Between a servo motor and the electronics housing on top of it we need something that carries heat across a thin gap.

The motor's deck is flat, 52 mm wide and 158 mm long. Measure forward from its rear end, on the centre line. The housing's flat underside covers the rear 155 mm and stands 0.4 mm above the deck, on six round feet of 7 mm, at 6, 57 and 133 mm, 20 mm to either side. These feet must touch bare metal. A sealed lead passage sits in an oblong recess in the deck, 21 mm wide with 24 mm between its end centres, lying crosswise at 20 mm.

About 10 W arrives, mostly over a patch of 18 x 39 mm, its length along the deck, centred 87 mm forward and 10 mm to one side. The deck may reach 100 °C. Both faces are as machined, and the housing may be taken off for repair. 6,000 a year.

Grease would fill the gap, but it makes a mess at every repair. I choose a filled silicone sheet, cut on a steel-rule die. It stands the heat and follows both machined faces.

The sheet is 0.5 thick. The feet stop the housing at 0.4, so it is squeezed by 20% everywhere, however hard the screws are tightened. With 2 W/m K, 10 W through the 18 x 39 patch alone costs about 3 K, so a dearer filler would gain little.

A sheet over the whole deck would need six holes for the feet. Holes of 7.6 would clear them by 0.3 all round, which is too little. Silicone keeps its volume: squeezed by 0.1, the nearest 1 mm of foil round a hole already fills the 2.8 mm³ of that ring, and what follows can creep under the foot and spoil the earth contact.

So the foil is a plain piece 52 wide, the deck's full width, and 40 long, from 67 to 107 mm forward of the deck's rear end. That covers the heated patch with 0.5 to spare at either end, and even if all the displaced silicone leaves at the two ends, each grows by 5 and stays 1.5 away from the nearest feet. The lead passage begins 36.5 behind the foil, which needs no cut-out for it. With no holes to place it by, the foil is laid to a gauge from the deck's rear end, within 0.5. Even then it covers the patch, and at least 1 is left to the feet.

The part in build123d (millimetres):

```python
"""Heat foil. It lies on the deck at z = 0; y runs rearward, and the deck's rear end is at y = 195."""

import math
from build123d import *

DECK_HALF = 26
HOUSING_REAR = 195
FOIL_T = 0.5
FOIL_L = 40  # squeezed, it still ends short of the feet
FOIL_Y = HOUSING_REAR - 87  # the middle of the heated patch


def corner_arcs(points):
    """For each corner (x, y) or (x, y, radius) of a closed outline: where its arc starts, its middle and its end."""
    arcs = []
    for before, point, after in zip([points[-1], *points], points, [*points[1:], points[0]]):
        at, radius = Vector(point[:2]), point[2] if len(point) > 2 else 0
        if not radius:
            arcs.append((at, at, at))
            continue
        back, on = (Vector(before[:2]) - at).normalized(), (Vector(after[:2]) - at).normalized()
        half = math.radians(back.get_angle(on)) / 2
        reach = radius / math.tan(half)
        arcs.append((at + back * reach, at + (back + on).normalized() * (radius / math.sin(half) - radius), at + on * reach))
    return arcs


def profile(points, plane=Plane.XY):
    """A closed sketch through corners (x, y) or (x, y, radius)."""
    arcs = corner_arcs(points)
    edges = []
    for (start, middle, end), (onward, _, _) in zip(arcs, [*arcs[1:], arcs[0]]):
        if start != end:
            edges.append(Edge.make_three_point_arc(start, middle, end))
        if end != onward:
            edges.append(Edge.make_line(end, onward))
    with BuildSketch(plane) as sketch:
        add(Face(Wire(edges)))
    return sketch.sketch


def rectangle(width, length, radius, at=(0, 0)):
    """The corners of a rounded rectangle."""
    return [(at[0] + sx * width / 2, at[1] + sy * length / 2, radius) for sx, sy in ((1, -1), (1, 1), (-1, 1), (-1, -1))]


FOIL_CORNERS = rectangle(2 * DECK_HALF, FOIL_L, 2, (0, FOIL_Y))

with BuildPart() as foil:
    with BuildSketch():
        add(profile(FOIL_CORNERS))
    extrude(amount=FOIL_T)

result = foil.part
```
